- Holds one wheel at the end of a leg arm.
- Datum: the end face of the arm's tube; x outward.
- Tube: 30 mm wide, 25 mm high, 2 mm wall. Its side walls have 5.5 mm holes 15 and 45 mm behind the end.
- Wheel: 110 mm diameter, 68 mm wide, centre at x = 115.
- The wheel's axle, bearings and spacers make a stack 72 mm long, which must be clamped from both ends; the axle has M6 threads.
- Wheel load: up to 280 N, across the arm.
- The wheel must be the outermost thing that touches the soft pipe liner.
- Wet, 90 °C; water must not stand in it.
- Needed: 480 a year.

A wheel far wider than its arm calls for a part that flares from 30 to 86 mm. It is milled from 6061 plate on both sides, since 480 a year don't repay a casting pattern and its machining.

The two blades are 7 mm thick and 72 mm apart, which leaves 2 mm on each side of the wheel. The throat lies 60 mm inside the axle, 5 mm clear of the tread. Each blade carries 140 N × 60 mm / 729 mm³ = 12 MPa. Screws through 6.6 mm holes draw the blades onto the stack.

The tip ends only 12.5 mm beyond the axle and is rounded, well inside the wheel's 55 mm radius.

A spigot 55 mm long fits the tube, with M5 threads at its two holes. A pocket lightens the flare down to a 4 mm floor. On a lower leg the pocket opens upward, and water runs to one of its outer corners. A 6 mm hole through the floor in each of them lets it out, 44 mm beyond the tube's end and 24 mm to either side of the middle. A 6 mm cross hole at mid-height, where the flare is still narrow, would leave water standing: it would lie 5.5 mm above the floor and 23 mm short of the pocket's outer end.

The part in OpenSCAD (millimetres):

```openscad
// Fork. x runs outward, and the tube ends at x = 405. The axle lies along y; the pocket opens to +z, toward the middle of the pipe.

$fn = 96;
eps = 0.01;

AXLE_CLEAR = 6.6;
WHEEL_ARM = 520;
ARM_WIDTH = 30;
ARM_HEIGHT = 25;
TUBE_WALL = 2;
SPIGOT_PLAY = 0.3;
SPIGOT_WIDTH = ARM_WIDTH - 2 * TUBE_WALL - SPIGOT_PLAY;
SPIGOT_HEIGHT = ARM_HEIGHT - 2 * TUBE_WALL - SPIGOT_PLAY;
TUBE_END = 405;
SPIGOT_LENGTH = 55;
TUBE_PITCH = 15;
TUBE_SCREW = 5;
FORK_SCREWS = [TUBE_END - 3 * TUBE_PITCH, TUBE_END - TUBE_PITCH];
FORK_GAP = 72;
BLADE = 7;
BLADE_ROUND = 10;
FORK_NECK = 416;
FORK_SHOULDER = 450;
FORK_THROAT = 460;
FORK_FLARE = 60;
NECK_ROUND = 15;
SHOULDER_ROUND = 6;
FORK_TIP = WHEEL_ARM + ARM_HEIGHT / 2;
FORK_POCKET = [[416, 8], [454, 34], [454, -34], [416, -8]];
FORK_FLOOR = 4;
FORK_DRAIN = 6;  // through the floor, in the pocket's outer corners
FORK_DRAIN_X = 449;
FORK_DRAIN_Y = 24;
RUN_OUT = 6.5;  // the cutter's radius behind a spigot

neck = ARM_WIDTH / 2;
side = FORK_GAP / 2 + BLADE;
half = ARM_HEIGHT / 2;

// Centres of the flare and of the rounds that run into it
chord = [FORK_SHOULDER - FORK_NECK, side - neck];
flare = [FORK_NECK, neck] + chord / 2
    + sqrt(FORK_FLARE * FORK_FLARE / (chord * chord) - 1 / 4) * [-chord[1], chord[0]];
neck_round = beside_flare(neck + NECK_ROUND, FORK_FLARE - NECK_ROUND);
shoulder_round = beside_flare(side - SHOULDER_ROUND, FORK_FLARE + SHOULDER_ROUND);
neck_angle = direction(neck_round - flare);
shoulder_angle = direction(shoulder_round - flare);

// The point at height y and the given distance from the flare's centre
function beside_flare(y, distance) =
    [flare[0] + sqrt(distance * distance - (y - flare[1]) * (y - flare[1])), y];

function direction(v) = atan2(v[1], v[0]);

function arc(centre, r, from, to, steps = 24) =
    [for (i = [0:steps])
        let (a = from + (to - from) * i / steps)
        centre + r * [cos(a), sin(a)]];

module rounded_rectangle(width, height, r) {
    offset(r = r)
        square([width - 2 * r, height - 2 * r], center = true);
}

module hole_y(x, d, length) {
    translate([x, 0, 0])
        rotate([90, 0, 0])
            cylinder(d = d, h = length, center = true);
}

// The sides of a spigot end in the cutter's radius, behind the shoulder.
module run_outs(x, width) {
    for (s = [-1, 1])
        translate([x, s * (width / 2 + RUN_OUT)])
            circle(RUN_OUT);
}

module outline() {
    difference() {
        for (s = [0, 1])
            mirror([0, s])
                polygon(concat(
                    [[TUBE_END, -eps], [TUBE_END, neck]],
                    arc(neck_round, NECK_ROUND, -90, neck_angle),
                    arc(flare, FORK_FLARE, neck_angle + 1, shoulder_angle - 1),
                    arc(shoulder_round, SHOULDER_ROUND, shoulder_angle + 180, 90),
                    [[FORK_TIP, side], [FORK_TIP, -eps]]
                ));
        translate([FORK_TIP, 0])
            rounded_rectangle(2 * (FORK_TIP - FORK_THROAT), FORK_GAP, 7);
        run_outs(TUBE_END, SPIGOT_WIDTH);
    }
}

// Seen from the side, with the blades' ends rounded
module profile() {
    hull() {
        translate([TUBE_END - 1, -half])
            square([1, ARM_HEIGHT]);
        for (s = [-1, 1])
            translate([FORK_TIP - BLADE_ROUND, s * (half - BLADE_ROUND)])
                circle(BLADE_ROUND);
    }
}

module spigot() {
    start = TUBE_END - SPIGOT_LENGTH;
    end = TUBE_END + 1;  // runs into the fork
    w = SPIGOT_WIDTH / 2;
    difference() {
        polygon([
            [start, -w + 1], [start + 1, -w], [end, -w],
            [end, w], [start + 1, w], [start, w - 1]
        ]);
        translate([(FORK_SCREWS[0] + FORK_SCREWS[1]) / 2, 0])
            rounded_rectangle(18, 17, 6.5);
    }
}

module pocket() {
    offset(r = 7)
        offset(delta = -7)
            polygon(FORK_POCKET);
}

difference() {
    union() {
        intersection() {
            linear_extrude(height = ARM_HEIGHT + 2, center = true)
                outline();
            rotate([90, 0, 0])
                linear_extrude(height = 2 * side + 2, center = true)
                    profile();
        }
        linear_extrude(height = SPIGOT_HEIGHT, center = true)
            spigot();
    }
    translate([0, 0, FORK_FLOOR - half])
        linear_extrude(height = ARM_HEIGHT - FORK_FLOOR + eps)
            pocket();
    hole_y(WHEEL_ARM, AXLE_CLEAR, 2 * side + 2 * eps);
    for (x = FORK_SCREWS)
        hole_y(x, TUBE_SCREW, ARM_WIDTH);
    for (y = [-FORK_DRAIN_Y, FORK_DRAIN_Y])
        translate([FORK_DRAIN_X, y, -half - eps])
            cylinder(d = FORK_DRAIN, h = half + eps);
}
```
